A robot's hand has five fingers, each of three links. This is the last link, and it must serve every finger of both hands. Datum: the pin of its knuckle, z away from the hand; mm.

- Link before it: ends in a tongue 7 wide, rounded to 7.5 radius about the pin. A slit 1.5 wide in it takes the bar, and an arc slot 2.7 wide lets the cross pin through over the whole bend. The finger's section there is 16 × 15. The pin, 3 × 14, is fixed in the tongue.
- Motion: 0 to 80° toward the palm.
- Drive: a steel bar, 1 thick, in the middle of the finger pulls on a 2 × 14 cross pin. That pin belongs to this part and lies 5 from the knuckle, 4.6 toward the palm and 1.9 toward the tip.
- Next finger: 19 away, from middle to middle.
- Load: 8 N at the end, 24 from the knuckle. The bar's lever about the knuckle falls to 3.7 at full bend, so up to 52 N on the cross pin.
- Visitors shake this hand.
- 1,000 a year.

Both pins lie square to the finger's middle plane and nothing on the part is handed, so one shape fits all ten places. That brings the number to 1,000 a year, still few enough to print in PA12 powder and paint.

The tip keeps the finger's 16 × 15 mm section, which leaves 3 mm to the next finger. It ends in a full round 24 mm from the knuckle. Its long edges are rounded by 3 mm for the handshake.

A slot 7.6 mm wide takes the tongue with 0.3 mm a side. It is cleared to 7.9 mm radius and to 83° of bend, so the links never jam. Two cheeks of 4.2 mm remain.

The knuckle hole is drilled to 3.1 mm and turns freely on its pin. The cross pin is pressed into a hole reamed 0.02 mm under its size. The 14 mm pin bears on 3.2 mm of each cheek, so 52 N gives 52 / (2 × 2 × 3.2) = 4.1 MPa.

CAD program (build123d, mm):

```python
"""Fingertip. The origin is the knuckle's pin, but here z points back to the hand: the tip lies at -z, and the palm's side at -x."""

import math
from functools import cache
from build123d import *

ADD = Mode.ADD
CUT = Mode.SUBTRACT
RUN, REAM_BITE = 0.1, 0.02  # printed eyes are drilled this much wider than their pin, and the seats of pressed pins are reamed this much under it
SIZING = 0.01  # such holes are drawn just under their drill or reamer, and print smaller still
FINGER_W = 16
FINGER_T = 15
FINGER_TONGUE = 7
FINGER_PIN = 3
FINGER_CURL = 80
TIP_LENGTH = 24
BAR_PIN = 2
CRANK_R = 5
CRANK_ANGLE = 158


def box(x, y, z, r=0, about=Axis.Z):
    (x0, x1), (y0, y1), (z0, z1) = sorted(x), sorted(y), sorted(z)
    solid = Solid.make_box(x1 - x0, y1 - y0, z1 - z0, Plane((x0, y0, z0)))
    return solid.fillet(r, solid.edges().filter_by(about)) if r else solid


def block(x, y, z, mode=ADD, r=0, about=Axis.Z):
    """A block between the given limits, its edges along one axis rounded by r."""
    add(box(x, y, z, r, about), mode=mode)


def cylinder(d, a, b):
    a, b = Vector(a), Vector(b)
    return Solid.make_cylinder(d / 2, (b - a).length, Plane(a, z_dir=b - a))


def polygon(points):
    return Face(Wire.make_polygon(points))


def both(half):
    return (-half, half)


def swept_neighbour(way):
    """What the next link (way -1) or the one before (way 1) sweeps about a knuckle, seen along the pin."""
    r, t = FINGER_T / 2 + 0.4, math.radians(FINGER_CURL + 3)
    along, side = Vector(-math.sin(t), way * math.cos(t)), Vector(-math.cos(t), -way * math.sin(t))
    bar = polygon([side * r, side * r + along * 20, Vector(-20, way * 20), Vector(r, way * 20), Vector(r, 0), Vector(0, 0)])
    return [Solid.extrude(Plane.XZ * face, (0, 1, 0)) for face in (bar, Face(Wire.make_circle(r)))]


def knuckle_room(way, y, at=Location()):
    for slab in swept_neighbour(way):
        add(at * Pos(0, y[0], 0) * Solid.extrude(slab.faces().sort_by(Axis.Y)[0], (0, y[1] - y[0], 0)), mode=CUT)


@cache
def finger_stock(length):
    """A bar of finger section from z = 0 to -length, with a barrel about each end."""
    with BuildPart() as stock:
        with BuildSketch(Plane.XZ):
            with Locations((0, -length / 2)):
                SlotCenterToCenter(length, FINGER_T, rotation=90)
        extrude(amount=FINGER_W / 2, both=True)
        fillet(stock.edges().filter_by(lambda e: abs(e.center().Y) > 1), 3)
    return stock.part


def about_knuckle(angle):
    return (Rot(0, angle, 0) * Pos(CRANK_R, 0, 0)).position


CRANK = about_knuckle(CRANK_ANGLE)


def pin_hole(d, at):
    add(at * cylinder(d - SIZING, (0, -FINGER_W / 2, 0), (0, FINGER_W / 2, 0)), mode=CUT)


def clevis():
    span = both(FINGER_TONGUE / 2 + 0.3)
    knuckle_room(1, span)
    block(both(9), span, (-5, 0), CUT)
    pin_hole(FINGER_PIN + RUN, Location())


with BuildPart() as tip:
    add(finger_stock(TIP_LENGTH - FINGER_T / 2))
    clevis()
    pin_hole(BAR_PIN - REAM_BITE, Pos(CRANK))

result = tip.part
```
